A dry-type transformer's case is closed at front and rear by a removable panel, with the warm-air outlet above it. Origin: middle of the panel's lower edge, on the face that lies against the posts; y points inward, z up, in mm.

- Posts: faces from x ±292 to ±330, with 1/4-20 screws at x ±310, z 21, 376 and 731.
- Cover: its skirt hangs in front of the outlet, inner face at y −2.5, lower edge at z 862.
- A vent guard inside has its edge at y 8 and its top at z 752.5. No 12.5 mm ball may pass between guard and panel.
- Drops that leave the skirt at up to 40° from the vertical must run off outside.
- At least 0.033 m² must stay open to the air.
- One electrician takes the panel straight off, with the cover in place.
- We need 6,000 a year.

Water has to be turned away where air must get out. The panel's upper edge is therefore folded inward and up at 45° as a drip strip 75 mm long, which drains over the outer face. Its tip lies 54 mm inside and 59 mm below the skirt, so a drop must slant by more than 40° to clear it.

Between tip and skirt 80 mm stay free: 80 × 584 = 0.047 m², above the 0.033 m² asked. Because the tip ends below the skirt, the panel pulls straight out with the cover on.

The strip is 581 mm wide and passes between the posts with 1.5 mm a side. It runs about 5 mm above the guard's edge, too close for the ball.

The panel is 1.5 mm DC01, turret-punched, folded once and powder coated. It weighs 524,000 mm² × 1.5 mm × 7.85 g/cm³ = 6.2 kg, which one person can handle. The 8 mm holes give the screws 0.8 mm of play all round.

The part in build123d (millimetres):

```python
"""Panel. Front and rear panel with its drip strip; the face on the posts is y = 0, the lower edge z = 0."""

import math
from build123d import *

PANEL_T = 1.5
PANEL_W, PANEL_Z, PANEL_TOP = 642, 95, 843
STRIP_W, STRIP_L, STRIP_ANGLE = 581, 75, 45
SCREW_X, PANEL_SCREW_Z = 310, (116, 471, 826)
SCREW_CLEAR = 8
BOTH = (-1, 1)


def bent(path, thickness, radius=None):
    """The edge view of a bent sheet or bar whose middle line runs through path."""
    with BuildSketch() as section:
        with BuildLine():
            FilletPolyline(*path, radius=(radius or thickness) + thickness / 2)
        trace(line_width=thickness)
    return section.sketch


t, high, slope = PANEL_T, PANEL_TOP - PANEL_Z, math.radians(STRIP_ANGLE)
knee = high + t
tip = (-t / 2 + STRIP_L * math.sin(slope), knee + STRIP_L * math.cos(slope))
with BuildPart() as panel:
    with BuildSketch(Plane.XZ):
        RectangleRounded(PANEL_W, high, t, align=(Align.CENTER, Align.MIN))
        with Locations([(s * SCREW_X, z - PANEL_Z) for s in BOTH for z in PANEL_SCREW_Z]):
            Circle(SCREW_CLEAR / 2, mode=Mode.SUBTRACT)
    extrude(amount=t)
    with BuildSketch(Plane.YZ):
        add(bent([(-t / 2, 0), (-t / 2, knee), tip], t))
    extrude(amount=STRIP_W / 2, both=True)

result = panel.part
```
